In a drone's motor, two ball bearings sit on one 17.005 mm shaft with 24 mm between their inner rings. A nut on the shaft's end clamps both rings against a shoulder, and something must pass that clamping force from one ring to the other.

The lower bearing is a 6203, whose inner ring measures 24.4 mm over its shoulder. The upper one is a 6003, with 22.8 mm. Their outer rings stand still in a housing bored to 35 mm between them, and nothing that turns may touch these or the seals. The shaft reaches 2,500 rpm. Damp air gets in. During assembly the piece is laid in the housing between the bearings, and the shaft is then pressed down through all three. 400 a year.

The clamping force must reach the inner rings alone, so this is a plain sleeve that stays within the smaller one. At 22 mm outside, it lies 0.4 mm inside the 6003's shoulder all round and far from the housing.

The bore is 17.1 mm, about 0.1 mm over the shaft, so the shaft passes through freely and the sleeve still sits central enough to run smoothly. Before the shaft is in, the sleeve can slip 6.5 mm sideways in the housing, so a loose rod through the lower bearing keeps it central until the shaft pushes the rod out. That leaves a wall of 2.45 mm and about 150 mm² to carry the nut's force.

Its length is the 24 mm between the rings. Both faces must be square to the bore, or the nut would bend the shaft, so it is turned from bar. Stainless 303 cuts cleanly and needs no coating, which would alter the length. One outer edge has a 0.4 mm chamfer.

CAD program (CadQuery, mm):

```python
"""Bearing spacer."""

import cadquery as cq

MOUNT_TOP = 42
SPIGOT_H = 2
SHAFT_D = 17
LOW_BEARING = (40, 12, 24.4)
LOW_BEARING_Z, TOP_BEARING_Z = MOUNT_TOP - SPIGOT_H, 76
LOW_SHOULDER = LOW_BEARING_Z + LOW_BEARING[1]
SPACER_D, SPACER_L = 22, TOP_BEARING_Z - LOW_SHOULDER

result = (
    cq.Workplane("XY")
    .circle(SPACER_D / 2)
    .circle((SHAFT_D + 0.1) / 2)
    .extrude(SPACER_L)
    .faces("<Z")
    .edges(cq.selectors.RadiusNthSelector(-1))
    .chamfer(0.4)
)
```
